- Turned by a servo, it swings one finger of a small gripper and drives an equal gear for the other. Datum: the servo's axis and the gear's underside, 0.3 mm above a fixed plate.
- Horn from below: top at 3 mm, hub 7 mm, two arms 16 mm overall, 4.5 mm wide and 1.5 mm thick, holes 5.7 mm either side. An M2.5 x 8 centre screw comes from above.
- Partner gear: axis 17.5 mm away, to the inside, 99° round from the crank when shut and 150° when open.
- Finger pivot: 22.5 mm out, on a 3.97 mm sleeve, in a fork 4.2 mm wide that starts 0.3 mm below the datum.
- Swing: 51°. At the shut end, a parallel link runs 6.3 mm to the inside; its 7 mm eye is centred 12.7 mm along the crank.
- Servo torque: 0.05 N m in use, where its current is limited, and 0.18 N m at stall; half of it is passed on.
- 150 a year.

Half the stall torque at 8.75 mm pitch radius is a tooth force of 10 N. Module 1.25 with 14 teeth fits the centre distance, and 6 mm of width keeps the tooth root near 5 MPa, low for solid PLA. Only five teeth are made: the outer two stand 103° apart, ample for a 51° swing. The pair has 0.3 mm of backlash for printed flanks.

The horn is longer than the toothless hub, so a 9 mm wide lobe covers it, turned away from the teeth. The horn's arms lie in a fitted pocket that takes the torque.

The crank's inner edge is only 1.2 mm from its centreline. That leaves 1.6 mm to the link's eye when shut; an arm as wide as its own eye would hit it. The end thins to a 3.6 mm tongue for the fork.

It is printed flat in fine layers, and the pivot hole is reamed to 4 mm.

CAD program (FreeCAD, mm):

```python
"""Drive gear."""

from math import acos, cos, degrees, pi, radians, sin, tan
import FreeCAD as App
import Part
from FreeCAD import Vector

PILOT = {1.5: 1.2, 2.2: 1.7, 2.9: 2.3, 3: 2.4}  # for tapping screws
PIVOT_HOLE = 4
HORN_H = 4.7
HORN_HUB = 7
HORN_L = 16
HORN_TIP = 4.5
HORN_HOLE_X = 5.7
HORN_HOLES = [(-HORN_HOLE_X, 0), (HORN_HOLE_X, 0)]
HORN_ROOM = 0.15
HORN_COVER = 3  # plastic between a covered horn and its screw's head
MODULE, TEETH, BACKLASH = 1.25, 14, 0.3
GEAR_Y = MODULE * TEETH / 2
GEAR_T = 6
CRANK_L = 22.5
EYE_R = 3.5
WAIST = 1.2
TONGUE_T = 3.6
GRIP_HORN = -32
CRANK_ANGLE = 39

ORIGIN = Vector(0, 0, 0)
Z = Vector(0, 0, 1)


def polar(r, angle):
    return Vector(r * cos(radians(angle)), r * sin(radians(angle)), 0)


def slot(length, width, height):
    """Round-ended bar along x, centred on the origin, standing on z = 0."""
    r = width / 2
    x = length / 2 - r
    wire = Part.Wire([
        Part.LineSegment(Vector(-x, -r, 0), Vector(x, -r, 0)).toShape(),
        Part.Arc(Vector(x, -r, 0), Vector(x + r, 0, 0), Vector(x, r, 0)).toShape(),
        Part.LineSegment(Vector(x, r, 0), Vector(-x, r, 0)).toShape(),
        Part.Arc(Vector(-x, r, 0), Vector(-x - r, 0, 0), Vector(-x, -r, 0)).toShape(),
    ])
    return Part.Face(wire).extrude(Vector(0, 0, height))


def covered_horn_room():
    # Pocket that takes a horn from below, with the pilot holes of its two screws; z = 0 at the horn's top
    bottom = Vector(0, 0, -HORN_H)
    room = Part.makeCylinder(HORN_HUB / 2 + HORN_ROOM, HORN_H, bottom)
    room = room.fuse(
        slot(HORN_L + 2 * HORN_ROOM, HORN_TIP + 2 * HORN_ROOM, HORN_H).translated(bottom)
    )
    room = room.fuse(Part.makeCylinder(1.4, HORN_COVER))
    for x, y in HORN_HOLES:
        room = room.fuse(Part.makeCylinder(PILOT[1.5] / 2, HORN_COVER + 1, Vector(x, y, 0)))
    # Two steps that let the roof print as straight bridges
    room = room.fuse(Part.makeBox(2.8, HORN_HUB, 0.3, Vector(-1.4, -HORN_HUB / 2, 0)))
    room = room.fuse(Part.makeBox(2.8, 2.8, 0.6, Vector(-1.4, -1.4, 0)))
    return room.removeSplitter()


def tooth():
    """One involute tooth, 20 degrees, on the x axis."""
    pitch = MODULE * TEETH / 2
    base, tip, root = pitch * cos(radians(20)), pitch + MODULE, pitch - 1.25 * MODULE
    involute = lambda r: tan(acos(base / r)) - acos(base / r)
    half = lambda r: degrees((pi * MODULE - BACKLASH) / 4 / pitch + involute(pitch) - involute(r))
    radii = [base + (tip - base) * (k / 5) ** 2 for k in range(6)]
    left = [polar(r, half(r)) for r in radii]
    right = [polar(r, -half(r)) for r in reversed(radii)]
    left_flank, right_flank = Part.BSplineCurve(), Part.BSplineCurve()
    left_flank.interpolate(left)
    right_flank.interpolate(right)
    foot = Part.makePolygon([
        right[-1],
        polar(root - 0.5, -half(base)),
        polar(root - 0.5, half(base)),
        left[0],
    ])
    wire = Part.Wire([
        left_flank.toShape(),
        Part.LineSegment(left[-1], right[0]).toShape(),
        right_flank.toShape(),
        *foot.Edges,
    ])
    return Part.Face(wire).extrude(Vector(0, 0, GEAR_T))


def gear_crank(phase):
    """Toothed hub and crank; the arm stands off its inner side to pass the link."""
    body = Part.makeCylinder(GEAR_Y - 1.25 * MODULE, GEAR_T)
    for k in range(5):
        angle = -90 - CRANK_ANGLE + (phase - 2 + k) * 360 / TEETH
        body = body.fuse(tooth().rotated(ORIGIN, Z, angle))
    corners = [(0, -WAIST), (CRANK_L, -WAIST), (CRANK_L + 0.5, EYE_R - 0.1), (1, 7)]
    outline = Part.makePolygon([Vector(x, y, 0) for x, y in corners + corners[:1]])
    arm = Part.Face(outline).extrude(Vector(0, 0, GEAR_T))
    eye = Vector(CRANK_L, 0, 0)
    return (
        body.fuse(arm)
        .fuse(Part.makeCylinder(EYE_R, GEAR_T, eye))
        .cut(Part.makeCylinder(EYE_R + 1.8, GEAR_T, eye + Vector(0, 0, TONGUE_T)))
        .cut(Part.makeCylinder(PIVOT_HOLE / 2, GEAR_T, eye))
        .removeSplitter()
    )


grip = slot(HORN_L + 3.4, 9, GEAR_T).rotated(ORIGIN, Z, GRIP_HORN)
horn_room = (
    covered_horn_room()
    .rotated(ORIGIN, Z, GRIP_HORN)
    .translated(Vector(0, 0, GEAR_T - HORN_COVER))
)

result = gear_crank(0).fuse(grip).cut(horn_room).removeSplitter()
Part.show(result)
```
